- Fixed axle on which one shoulder of a swimming robot rocks, 48 degrees each way. Two a year.
- Datum: rear face of the aluminium plate that holds it, in mm.
- The plate's boss is 12 long with a bore of 8.00. A recess in the rear face, 10.6 across and 1.7 deep, is free for the axle; nothing may stand out behind the plate.
- The shoulder runs on two plain polymer bushes of 8 mm bore. With their flanges they take up 16, starting at the boss.
- The shoulder must come off forwards with a hand tool.
- Worst load: 10.4 N m of bending where the axle leaves the boss.
- Fresh water, no grease.

Bending sets the material. At a diameter of 7.96 the moment gives 32 · 10,440 / (π · 7.96³) = 211 MPa. Stainless 316 resists the water, but annealed bar yields at about 205, so the bar should be cold-drawn.

The pin is turned, then ground on two seats. The rear one is 8.02 and presses into the 8.00 bore over nearly 10 mm, so the boss takes the bending. The front one is 7.96, which lets the bushes run freely. A head of 10 × 1.5 stops the pin as it is pressed in from behind, and stays 0.2 below the plate's face.

The pin ends at 28.1, which is 0.1 beyond the bushes. A washer under an M5 screw therefore keeps the shoulder on without pinching it, and one screw frees it. The tapped hole stops 4.6 short of the boss, so the most stressed section is solid.

The part in CadQuery (millimetres):

```python
"""Roll pin. A stub axle, pressed through the plate's boss from behind up to its head; z = 0 is the plate's rear face.

The boss takes all its bending. The screw in its end only keeps the shoulder on, with a little float."""

import cadquery as cq

CHAMFER = 0.4
MOUNT_X = 133
BUSH_FLANGE_T = 1
CARRIER_X = 146
HUB_L = 14
PIVOT_BOSS_H = CARRIER_X - MOUNT_X - BUSH_FLANGE_T
PIN_D, PIN_PRESS_D, PIN_HEAD_D, PIN_HEAD_H, PIN_SINK, PIN_FLOAT = 7.96, 8.02, 10, 1.5, 1.7, 0.1
PIN_END = PIVOT_BOSS_H + HUB_L + 2 * BUSH_FLANGE_T + PIN_FLOAT
PIN_THREAD, PIN_THREAD_L, PIN_DRILL_D, PIN_DRILL_L = 5, 8.5, 4.2, 11.5


def turned(points):
    """A body of revolution about z, from (radius, z) corners."""
    return cq.Workplane("XZ").polyline(points).close().revolve(360, (0, 0), (0, 1))


seat, shank, head, c = PIN_PRESS_D / 2, PIN_D / 2, PIN_HEAD_D / 2, CHAMFER
back, seat_end = PIN_SINK - PIN_HEAD_H, PIVOT_BOSS_H - CHAMFER
pin = turned([(0, back), (head, back), (head, PIN_SINK), (seat, PIN_SINK), (seat, seat_end), (shank, seat_end), (shank, PIN_END - c), (shank - c, PIN_END), (0, PIN_END)])
end = cq.Workplane("XY", origin=(0, 0, PIN_END))
pin = pin.cut(end.circle(PIN_THREAD / 2).extrude(-PIN_THREAD_L))
pin = pin.cut(end.circle(PIN_DRILL_D / 2).extrude(-PIN_DRILL_L))

result = pin
```
